A toy quadcopter's rotor needs a shaft that runs at up to 6,200 rpm in two oiled bronze bushes of 1.5 mm bore. From its lower end, the bushes lie at 4.9 to 6.9 mm and 20.9 to 22.9 mm. Below them a plastic gear with a 1.22 mm bore is pressed on, flush with the end; it brings 8.5 mN m and a side force of 0.84 N, 1 mm from the end. Above them a plastic coupling is pressed on from 23.05 mm until it meets the upper end at 31 mm; its bore is 1.44 mm up to 26.6 mm, and 1.22 mm over the last 4.2 mm. It carries the propeller, whose hub reaches up to 44.4 mm. The shaft is fitted through the bushes from below, and 800,000 are needed a year.

Two plastic parts must grip this shaft without a key, yet it has to slide through bushes already in place. So both ends are reduced to 1.3 mm and knurled over 4.2 mm, and they pass the 1.5 mm bores freely. The ends are alike, so it can't be fitted upside down.

Between them it is 1.47 mm, which leaves 0.03 mm to run in. I use stainless steel 420, hardened and ground, so that the bronze wears and not the shaft.

Under the gear's load, the weakest section is the lower knurl's inner end, 3.2 mm from the gear's force. There bending gives 0.84 N x 3.2 mm / 0.216 mm³ = 12 MPa, and the torque 8.5 N mm / 0.431 mm³ = 20 MPa in shear. Together that is still very little for hardened steel. A knock on the propeller is worse: each newton sideways at the top of its hub bends the shaft where it leaves the upper bush, with 1 N x 21.5 mm / 0.312 mm³ = 69 MPa. At a yield strength of some 1,300 MPa, the shaft stays straight up to about 19 N, and a harder crash can bend it.

At this volume, wire is cut and its ends reduced in a header, which wastes less than turning. Chamfers of 0.25 mm lead both ends into their bores.

The model, in build123d:

```python
"""Rotor shaft."""

from functools import cache
from build123d import *

BUSH_BORE = 1.5
SHAFT_D = BUSH_BORE - 0.03
SHAFT_L = 31
SHAFT_CHAMFER = 0.25
KNURL_D = 1.3
KNURL_L = 4.2
KNURL_CONE = 0.2


def turned(*profile):
    """A round solid about z through the points (diameter, z) of its outside."""
    with BuildPart() as solid:
        with BuildSketch(Plane.XZ):
            Polygon((0, profile[0][1]), *[(d / 2, z) for d, z in profile], (0, profile[-1][1]), align=None)
        revolve(axis=Axis.Z)
    return solid.part


@cache
def make_rotor_shaft():
    """Hardened and ground. Its ends are alike: knurled for the gear and the coupling, and slim enough to pass the bushes."""
    end = [(KNURL_D - 2 * SHAFT_CHAMFER, 0), (KNURL_D, SHAFT_CHAMFER), (KNURL_D, KNURL_L), (SHAFT_D, KNURL_L + KNURL_CONE)]
    with BuildPart() as shaft:
        add(turned(*end, *[(d, SHAFT_L - z) for d, z in reversed(end)]))
    return shaft.part


result = make_rotor_shaft()
```
